Design the post that holds the fixed end of a vertical cable chain beside a gantry's lifting bracket. The bracket's side wall is the datum: it is flat and 265 mm high, and reaches from 85 mm ahead of the ram's axis to 65 mm behind it. Four M6 threads, 12 mm deep, are ready in it for the post: 56 mm to each side of that axis, at heights 186 and 221 from the wall's foot. The chain is 77 mm wide and 33 deep, stands centred on the ram's axis, with its middle 36 mm out from the wall, and its end bracket fixes from outside with two M5 screws, 40 mm apart, at height 397. A grease nipple in the wall, at height 187 and 20 mm ahead of the ram's axis, must stay within reach of a gun with a 15 mm coupler. Chain and cables weigh about 2 kg and see 7 m/s² sideways. It works indoors; 120 a year.

The load is only about 15 N, but it acts high above the wall's top, so the post needs stiffness for little weight. A folded top hat gives that from one sheet. I laser-cut 3 mm DC01, which folds well, and bend it four times.

The web is 88 mm wide, so its flanks stand 82 mm apart inside and leave the chain 2.5 mm on each side. It lies 52.8 mm outside the wall, where the chain's end bracket rests on it.

The lowest 65 mm reach back to the wall and end in tabs, 128 mm across, with four 6.6 mm holes for M6 screws. Above that the flanks are cut back to 39 mm, still deep enough to cover the chain. The whole piece is 275 mm high.

Two 5.5 mm holes near the top take the chain's screws. An 18 mm hole in the web lets the grease gun through to the nipple.

CAD program (build123d, mm):

```python
"""Chain upright, standing as it is mounted.

x = 0 is the web's outer face, and the wall lies at x = 55.8. y = 0 is the ram's axis, with the front toward -y.
z = 0 is the post's lower end, 171 above the wall's foot.
"""

import math
from typing import NamedTuple
from build123d import *

UP = (0, 0, 1)
DOWN = (0, 0, -1)
RIGHT = (1, 0, 0)
CLEARANCE = {5: 5.5, 6: 6.6, 8: 9, 10: 11}  # ISO 273 medium
DRILL_POINT = 0.3  # height of a 118 degree point, in diameters
GUIDE_H = 30
GREASE_PORT = 32
GREASE_WELL = 18
BEAM_Z = 410  # underside of the beam, over the face of the tool flange
BEAM_S = 200
BEAM_TOP = BEAM_Z + BEAM_S
PAD_T = 7
SEAT_Z = BEAM_TOP + PAD_T
PLATE_T = 24
PLATE_Z = SEAT_Z + GUIDE_H
PLATE_TOP = PLATE_Z + PLATE_T
RAM_X = -108
RAM_Y = 235
RAM_S = 100
SEAT_DEPTH = 3
SEAT = RAM_S / 2 - SEAT_DEPTH
Z_RAIL_Y = -20
BASE_T = 14
DECK = PLATE_TOP + BASE_T
CHEEK_T = 25
CHEEK_PAD = 2
CHEEK_X = SEAT + GUIDE_H + CHEEK_PAD
TOWER_X = CHEEK_X + CHEEK_T
Z_BLOCK_H = (43, 219)
UPRIGHT_T, UPRIGHT_W, UPRIGHT_H, UPRIGHT_DEPTH, UPRIGHT_ARM = 3, 88, (171, 446), 39, 65
UPRIGHT_TAB, UPRIGHT_SCREWS = 128, (112, 35)


class Chain(NamedTuple):
    """A drag chain. Its frame stands at the fixed pivot, with x toward the bend and z toward the returning run."""
    frame: Plane
    links: int
    pitch: float
    height: float
    radius: float
    end: float  # x of the moving pivot
    sense: int  # how its axis moves that pivot


CHAIN_GAP = 0.3
Z_CHAIN = Chain(Plane((RAM_X - 140, RAM_Y, DECK + 433), UP, RIGHT), 24, 43, 33, 43.5, 455, 1)
ANCHOR_SCREWS = (36, 40)
UPRIGHT_WEB = Z_CHAIN.frame.origin.X - Z_CHAIN.height / 2 - CHAIN_GAP - UPRIGHT_T
UPRIGHT_REACH = RAM_X - TOWER_X - UPRIGHT_WEB


class Holes(NamedTuple):
    """Like holes: their mouths, and the way in which they run into the piece."""
    kind: str
    d: float
    depth: float
    at: list
    way: tuple = DOWN
    blind: bool = False
    pitch: float = 0
    head: tuple = ()  # counterbore: diameter, depth
    sink: float = 0  # countersink
    slot: tuple = ()  # from one end's centre to the other's

    @property
    def core(self):
        return round(self.d - {"tap": self.pitch - 0.001, "ream": 0.2}.get(self.kind, 0), 1)

    @property
    def drilled(self):
        return self.depth + 3 * self.pitch * self.blind


def plain(d, depth, at, way=DOWN, **more):
    return Holes("drill", d, depth, at, way, **more)


def row(pitch, count, middle=0):
    return [middle + pitch * (k - (count - 1) / 2) for k in range(count)]


def pair(pitch, middle=0):
    return row(pitch, 2, middle)


def drill(*sets):
    """Cuts sets of holes in the part that is being built."""
    for h in sets:
        if h.slot:
            for d, depth in ((h.d, h.depth), h.head):
                with BuildSketch(Plane.XY.offset(h.at[0][2]), mode=Mode.PRIVATE) as slots:
                    with Locations(*[p[:2] for p in h.at]):
                        SlotCenterToCenter(math.hypot(*h.slot), d, rotation=90 * bool(h.slot[1]))
                extrude(slots.sketch, -depth, mode=Mode.SUBTRACT)
            continue
        with Locations(*[Plane(p, z_dir=-Vector(h.way)) for p in h.at]):
            if h.head:
                CounterBoreHole(h.d / 2, h.head[0] / 2, h.head[1], h.depth)
            elif h.sink:
                CounterSinkHole(h.d / 2, h.sink / 2, h.depth, 90)
            else:
                Hole(h.d / 2, h.depth)
            if h.blind:
                Hole(h.core / 2, h.drilled)
                with Locations((0, 0, -h.drilled)):
                    Cone(0, h.core / 2, DRILL_POINT * h.core, align=(Align.CENTER, Align.CENTER, Align.MAX), mode=Mode.SUBTRACT)


def slab(xs, ys, zs, mode=Mode.ADD):
    with Locations(tuple(sum(span) / 2 for span in (xs, ys, zs))):
        Box(*(abs(b - a) for a, b in (xs, ys, zs)), mode=mode)


def prism(sketch, z0, z1, mode=Mode.ADD):
    extrude(sketch.moved(Pos(Z=z0)), z1 - z0, dir=UP, mode=mode)


Z_NIPPLE_H = (Z_BLOCK_H[0] + GREASE_PORT, Z_BLOCK_H[1] - GREASE_PORT)
UPRIGHT_SCREW_H = pair(UPRIGHT_SCREWS[1], UPRIGHT_H[0] + UPRIGHT_ARM / 2)


def folded(path, thickness):
    """The section of a sheet whose middle follows the path, bent to an inner radius of one thickness."""
    with BuildSketch() as section:
        with BuildLine():
            FilletPolyline(*path, radius=1.5 * thickness)
        trace(line_width=thickness)
    return section.sketch


UPRIGHT_L = UPRIGHT_H[1] - UPRIGHT_H[0]
UPRIGHT_HOLES = {
    "cheek": plain(CLEARANCE[6], UPRIGHT_T, [(UPRIGHT_REACH - UPRIGHT_T, y, h - UPRIGHT_H[0]) for y in pair(UPRIGHT_SCREWS[0]) for h in UPRIGHT_SCREW_H], RIGHT),
    "grease gun": plain(GREASE_WELL, UPRIGHT_T, [(0, Z_RAIL_Y, Z_NIPPLE_H[1] - UPRIGHT_H[0])], RIGHT),
    "anchor": plain(CLEARANCE[5], UPRIGHT_T, [(0, y, Z_CHAIN.frame.origin.Z - ANCHOR_SCREWS[0] - DECK - UPRIGHT_H[0]) for y in pair(ANCHOR_SCREWS[1])], RIGHT)}

t = UPRIGHT_T / 2
half = [(UPRIGHT_REACH - t, UPRIGHT_TAB / 2), (UPRIGHT_REACH - t, UPRIGHT_W / 2 - t), (t, UPRIGHT_W / 2 - t)]
with BuildPart() as upright:
    prism(folded(half + [(x, -y) for x, y in half[::-1]], UPRIGHT_T), 0, UPRIGHT_L)
    slab((UPRIGHT_DEPTH, UPRIGHT_REACH), pair(UPRIGHT_TAB), (UPRIGHT_ARM, UPRIGHT_L), Mode.SUBTRACT)
    drill(*UPRIGHT_HOLES.values())

result = upright.part
```
